A small stop, please. On our welding carriage a channel slides sideways over a fixed dovetail slider, moved by a hand screw. At one end of the channel something has to keep the slider from running out, even when the user winds the knob hard: count on 600 N, possibly all at the middle.

The channel's end is 44 x 23. Measured from its open face and its centreline, it has tapped M3 holes 17.5 each side, at depths of 4.5 and 18.5. The lead screw ends well short of here. A bracket that moves with the channel crosses 9.5 beyond its end; it is fitted after your part. We make 300 a year, and the plate sees spatter.

Nothing turns in this end, so a flat plate is enough. Its load is bending between the two rows of screws, 35 apart: 600 x 35 / 4 = 5250 N mm. Across 23 mm of width, a 3 mm plate then sees 152 MPa, and S235 yields at 235. A 2 mm plate would reach 342 MPa and bend.

It has the channel's full outline, 44 x 23 with 1 mm corners, so it also keeps spatter out of the slide. Four 3.4 holes take M3 screws with 150 N each. With low button heads the plate and its screws stand less than 5 beyond the channel, which leaves almost 5 before the bracket. Outline and holes are laser-cut in one go, and the part needs no bend and no machining.

The model, in FreeCAD:

```python
"""End plate."""

import FreeCAD as App
import Part
from FreeCAD import Vector

BOTH = (-1, 1)
CLEAR = {2.5: 2.9, 3: 3.4, 4: 4.5, 5: 5.5, 6: 6.6, 8: 8.5, 10: 10.5}
BEAM = dict(w=44, t=23, r=1, screw=3, holes=[(s * 17.5, -d) for s in BOTH for d in (4.5, 18.5)])
end_plate_t = 3


def slide_block(slide, length):
    block = Part.makeBox(slide["w"], slide["t"], length, Vector(-slide["w"] / 2, -slide["t"], 0))
    corners = [e for e in block.Edges if e.BoundBox.ZLength > length / 2]
    return block.makeFillet(slide["r"], corners)


plate = slide_block(BEAM, end_plate_t)
for x, y in BEAM["holes"]:
    plate = plate.cut(Part.makeCylinder(CLEAR[BEAM["screw"]] / 2, end_plate_t + 2, Vector(x, y, -1)))

result = plate
Part.show(result)
```
